- Holds a part endwise on a shaft or pin by one central countersunk M6 screw. It serves two places in a platform leg.
- Place one, twelve per machine: the end of a 20 mm hinge pin. The washer seats in a recess of 28.5 mm diameter and 4 mm depth; the pin ends 0.2 mm below the recess floor. Nothing may stand out.
- Place two, twelve per machine: belt pulleys with bores of 16 and 19 mm. The shaft ends at least 1 mm inside the pulley's face, and a fixed plate lies in front of that face: 6 mm away at the 19 mm bore, 16 mm at the 16 mm bore.
- Load: the screw's clamping force; hardly any end thrust.
- Some turn at up to 3,000 rpm. Indoors, near grease.
- 480 a year.

One washer can serve both places if it meets the tighter limit of each. The recess sets 28 mm diameter and 4 mm thickness. That diameter reaches 4 mm past the 20 mm pin all round and covers both pulley bores. In front of the pulley with the 19 mm bore it leaves 2 mm to the fixed plate, provided that the screw lies flush.

So the 6.6 mm hole is countersunk to 13.4 mm for the M6 head. The countersink is 3.4 mm deep and just fits the thickness. A plain washer under a cap screw would stand out at the pin and touch the plate that lies 6 mm from the pulley.

It is turned, countersunk and parted from C45 bar, then blackened. Being round and centred by its screw, it runs true enough at 3,000 rpm.

The part in CadQuery (millimetres):

```python
"""End washer."""

import cadquery as cq

PIN_HEAD_D = 28
PIN_HEAD_T = 4
CLEAR = {4: 4.5, 5: 5.5, 6: 6.6, 8: 9, 10: 11}
SUNK_HEAD = 2.24  # ISO 10642: head over thread
LEAD_IN = 0.5

result = (
    cq.Workplane("XY")
    .circle(PIN_HEAD_D / 2)
    .extrude(PIN_HEAD_T)
    .faces(">Z")
    .edges()
    .chamfer(LEAD_IN)
    .faces(">Z")
    .workplane()
    .cskHole(CLEAR[6], SUNK_HEAD * 6, 90)
)
```
